Beside a fire nozzle an actuator rod moves to and fro; this part passes its movement to the spray sleeve.

Sleeve:
- M92 thread at its front, with a shoulder 96 mm in diameter behind it.
- A threaded ring clamps the part against that shoulder; the ring's back face is 126 mm in diameter.

Rod:
- Parallel to the sleeve, 80.5 mm from its axis.
- 18 mm in diameter, with a shoulder that bears on the part's back when the rod pushes forward.
- Its end is 16 mm round with flats 12 apart, and is held by a screw with an 18 mm washer.
- The rod is driven by a screw inside it, so it must be kept from turning.

Force: 450 N either way in use, 700 N when the sleeve meets its stop.

Always wet, often dirty. One to a nozzle, 50 a year.

Everything that this part touches is flat or passes straight through it, so it is a plain laser-cut plate. Stainless 304 stays bare in the wet, with no coat to wear off under the clamping ring.

A 92.3 mm bore passes over the thread. The ring round it is 112 mm outside, and is clamped on the sleeve's 96 mm shoulder. One lobe with a 12 mm tip radius reaches out to the rod.

A pull backward is the worst case, since the lobe then bends about the shoulder, 32.5 mm from the rod: 700 × 32.5 = 22.8 N m. The plate is about 62 mm wide there. At 4 mm thick that gives 138 MPa, below 304's yield of about 210; at 3 mm it would be 245.

The rod's hole is 16.2 mm with flats 12.2 apart. They keep the rod from turning, so its end screw only has to pull.

The model, in build123d:

```python
"""Push ring."""

from math import hypot, radians, sin, tan
from build123d import *

X, Y, Z = Vector(1, 0, 0), Vector(0, 1, 0), Vector(0, 0, 1)
CUT = Mode.SUBTRACT
SLEEVE_THREAD = 92
PUSH_RING_T = 4
ROD_X = 34
ROD_UP = 73
ROD_D = 18
ROD_TENON_D, ROD_FLATS = 16, 12  # two flats key the push rod in the push ring


def frame(origin=(0, 0, 0), z=Z, x=None):
    """A plane through origin whose normal is z."""
    z = Vector(z).normalized()
    return Plane(origin, x if x is not None else Y if abs(z.X) > 0.99 else (X - z * z.X), z)


def outline(corners, plane=Plane.XY):
    """A face through corners (x, y) or (x, y, radius)."""
    points, ends, edges = [Vector(*c[:2]) for c in corners], [], []
    for k, (corner, p) in enumerate(zip(corners, points)):
        back, on = (points[k - 1] - p).normalized(), (points[(k + 1) % len(points)] - p).normalized()
        reach = corner[2] / tan(radians(back.get_angle(on)) / 2) if len(corner) > 2 else 0
        ends.append((p + back * reach, p + on * reach, -back))
    for k, (start, end, way) in enumerate(ends):
        if (start - ends[k - 1][1]).length > 1e-6:
            edges.append(Edge.make_line(ends[k - 1][1], start))
        if (end - start).length > 1e-6:
            edges.append(Edge.make_tangent_arc(start, way, end))
    return plane * Face(Wire(edges))


def prism(corners, low, high, plane=Plane.XY, mode=Mode.ADD):
    extrude(outline(corners, plane.offset(low)), high - low, dir=plane.z_dir, mode=mode)


def rounds(d, low, high, at=((0, 0),), plane=Plane.XY, mode=Mode.ADD):
    with BuildSketch(plane.offset(low), mode=Mode.PRIVATE) as circles:
        with Locations(*at):
            Circle(d / 2)
    extrude(circles.sketch, high - low, dir=plane.z_dir, mode=mode)


def holes(d, low, high, at=((0, 0),), plane=Plane.XY):
    rounds(d, low, high, at, plane, CUT)


def rod_tenon(play=0):
    with BuildSketch(mode=Mode.PRIVATE) as shape:
        Circle((ROD_TENON_D + play) / 2)
        Rectangle(ROD_D, ROD_FLATS + play, mode=Mode.INTERSECT)
    return shape.face()


flank = radians(28)
apex = hypot(ROD_X, ROD_UP) + 12 / sin(flank)
with BuildPart() as ring:
    rounds(112, 0, PUSH_RING_T)
    prism([(40, (40 - apex) * tan(flank)), (apex, 0, 12), (40, (apex - 40) * tan(flank))], 0, PUSH_RING_T, frame(x=(ROD_X, ROD_UP, 0)))
    holes(SLEEVE_THREAD + 0.3, 0, PUSH_RING_T)
    extrude(Pos(ROD_X, ROD_UP) * rod_tenon(0.2), PUSH_RING_T, dir=Z, mode=CUT)

result = ring.part
```
